This is the upper jaw of a pair of locking pliers, fixed in a sheet-steel channel. Put the datum at the lower jaw's pivot, with x toward the jaw tips, which meet at x = 60.

The channel is 6.4 mm wide inside. The inner crest of its round back lies 26.5 mm above the pivot and rises 14 degrees forward. Its side walls end 24 mm ahead of the pivot. Two 6 mm rivets hold the jaw, at (15.6, 18.7) and (-20.8, 6.9). The lower jaw is 6 mm thick and must stay free between the same walls; its boss sweeps a 9 mm radius round the pivot. At wide settings this piece also has to stop the lower jaw's opening.

The work pushes up with 3 kN, 40 mm ahead of the pivot. It may be pipe, a worn nut up to class 8, or sheet. The tip faces should be parallel on work 7 mm thick. Width limit: 16 mm. Quantity: 200,000 a year, used in the wet.

A wide toothed pad on a thin tang, both highly loaded, calls for a forging. It is 42CrMo4, drop forged with 5 degrees of draft, hardened to 50 HRC so that it bites class 8 nuts, and nickel plated.

The tang is ground to 6.3 mm. That slides into the 6.4 mm channel and holds the walls 0.3 mm wider than the lower jaw, which therefore stays free when the rivets are set.

The tang has to arch over the lower jaw's boss. Its underside stays 11 mm above the pivot, about 2 mm clear, and its top reaches up to the channel's round back. This leaves a neck about 10.6 mm deep, the weak section: I estimate up to 550 MPa at 3 kN, to be tested. A horn behind the boss stops the lower jaw.

The pad tapers from 13.5 to 11 mm. A hollow of 20 mm radius with coarse teeth takes pipe and nuts. An 8.5 mm flat with fine teeth, tilted 7 degrees, takes sheet. All the teeth run straight across, so one broach can cut them.

The part in CadQuery (millimetres):

```python
"""Fixed jaw."""

import cadquery as cq
from math import copysign, cos, radians, sin, tan

WEB = 6  # the lower jaw, which turns in the channel
CHANNEL = WEB + 0.4  # between the cheeks, the channel's side walls
TANG = CHANNEL - 0.1  # the fixed jaw slides in, and keeps the cheeks off the moving jaw
HOLE = 6
A = (149, -5, 0)  # the lower jaw's pivot. It and JAW_RIVETS are in the handle's coordinates; the jaw is drawn from the pivot
FIXED_ANGLE = -6
JAW_RIVETS = [(166.5, 12, 0), (129, 4, 0)]
REACH = 60
FIXED_TILT = -7  # the flats at the tips are parallel at a gap of 7
FIXED_TIP = cq.Location((REACH, 0, 0), (0, 0, 1), FIXED_TILT)
FIXED_JAW = [(61.3, -1, 1.5), (61.8, 9, 10), (47, 22.3, 40), (31, 29.5, 22), (20, 26.2, 20), (-28, 17, 6.5), (-28, -0.8, 6), (-17, -0.8, 3), (-12, -6, 2),
             (-10.5, 11, 9), (5, 11, 14), (13.5, 5, 5), (24.6, 4.8, 1.5), (26.5, 1.2, 2), (40, 7.5, 18), (52, -0.1, 3)]  # the tang, which reaches up to the channel's round back and whose horn stops the moving jaw
DRAFT, EDGE_R, PAD_R, COVE_R = 5, 1, 1.2, 3
PAD = [(6, -10, 4), (6, 3.5, 3), (-10, 11, 40), (-26, 12, 14), (-35, 5, 8), (-35.75, -10, 4)]
PAD_L, PAD_W, TAPER_L, PAD_TIP_W = 36, 13.5, 25, 11
ARC_R, GULLETS, GULLET_STEP, GULLET_D, GULLET_DEPTH = 20, 7, 11, 4, 1.1  # coarse teeth for round work
FLAT_L, FINE_GULLETS, FINE_PITCH, FINE_D, FINE_DEPTH = 8.5, 4, 2, 2, 0.5  # fine teeth for sheet
ARC_SPAN = GULLETS * GULLET_STEP
ARC_CENTRE = cq.Vector(-FLAT_L - ARC_R * sin(radians(ARC_SPAN / 2)), -ARC_R * cos(radians(ARC_SPAN / 2)))
fixed_at = cq.Location(A, (0, 0, 1), FIXED_ANGLE)
tang_holes = [(fixed_at.inverse * cq.Location(p)).toTuple()[0] for p in JAW_RIVETS]


def outline(corners, inset, z):
    """A polygon with rounded corners, given counter-clockwise, its sides moved in by the inset."""
    up = cq.Vector(0, 0, 1)
    points = [cq.Vector(x, y, z) for x, y, _ in corners]
    arcs = []
    for i, (_, _, radius) in enumerate(corners):
        before = up.cross((points[i] - points[i - 1]).normalized())
        after = up.cross((points[(i + 1) % len(points)] - points[i]).normalized())
        r = copysign(radius, before.cross(after).z)  # negative in a hollow corner
        centre = points[i] + (before + after) * (r / (1 + before.dot(after)))
        arcs.append([centre - n * (r - inset) for n in (before, (before + after).normalized(), after)])
    edges = []
    for i, arc in enumerate(arcs):
        edges += [cq.Edge.makeLine(arcs[i - 1][2], arc[0]), cq.Edge.makeThreePointArc(*arc)]
    return cq.Wire.assembleEdges(edges)


def drafted(corners, height, angle):
    """An outline raised from the XY plane, with drafted sides."""
    top = outline(corners, height * tan(radians(angle)), height)
    return cq.Workplane(obj=cq.Solid.makeLoft([outline(corners, 0, 0), top], True))


def forging(corners, web, tip):
    """A jaw as forged: a drafted web with a pad raised on each side, and stock for the teeth."""
    relief = (
        drafted(PAD, PAD_W / 2, 2 * DRAFT)
        .faces(">Z").edges().fillet(PAD_R)
        .union(cq.Workplane("XY").box(4 * REACH, 4 * REACH, web))
        .edges(cq.selectors.BoxSelector((-REACH, -REACH, web / 2 - 0.1), (REACH, REACH, web / 2 + 0.1)))
        .fillet(COVE_R)
    )
    slope = (PAD_W - PAD_TIP_W) / 2
    taper = cq.Workplane(
        cq.Plane(origin=(REACH, 0, PAD_TIP_W / 2), xDir=(TAPER_L, 0, -slope), normal=(slope, 0, TAPER_L))
    ).box(4 * REACH, 4 * REACH, PAD_W, centered=(True, True, False))
    return (
        drafted(corners, PAD_W / 2 + 0.2, DRAFT)
        .intersect(relief.val().moved(tip))
        .faces().filter(lambda f: f.BoundingBox().zmin < 0.1 < f.Center().z)
        .edges().filter(lambda e: e.BoundingBox().zmin > 0.1)
        .fillet(EDGE_R)
        .cut(taper)
        .mirror("XY", union=True)
    )


def mouth():
    """What is cut across a pad: a flat, a hollow arc, and round gullets in both."""
    gullet_r = ARC_R + GULLET_DEPTH - GULLET_D / 2
    angles = [radians(90 + (i - (GULLETS - 1) / 2) * GULLET_STEP) for i in range(GULLETS)]
    gullets = [ARC_CENTRE + cq.Vector(gullet_r * cos(a), gullet_r * sin(a)) for a in angles]
    fine = [(-FLAT_L / 2 + (i - (FINE_GULLETS - 1) / 2) * FINE_PITCH, FINE_DEPTH - FINE_D / 2) for i in range(FINE_GULLETS)]
    return (
        cq.Sketch()
        .push([(0, -ARC_R)]).rect(2 * PAD_L, 2 * ARC_R).reset()
        .push([ARC_CENTRE]).circle(ARC_R).reset()
        .push(gullets).circle(GULLET_D / 2).reset()
        .push(fine).circle(FINE_D / 2).reset()
        .clean()
    )


jaw = (
    forging(FIXED_JAW, TANG, FIXED_TIP)
    .cut(cq.Workplane(cq.Plane(FIXED_TIP)).placeSketch(mouth()).extrude(PAD_W, both=True))
    .cut(cq.Workplane("XY").pushPoints(tang_holes).circle(HOLE / 2).extrude(PAD_W, both=True))
)

result = jaw
```
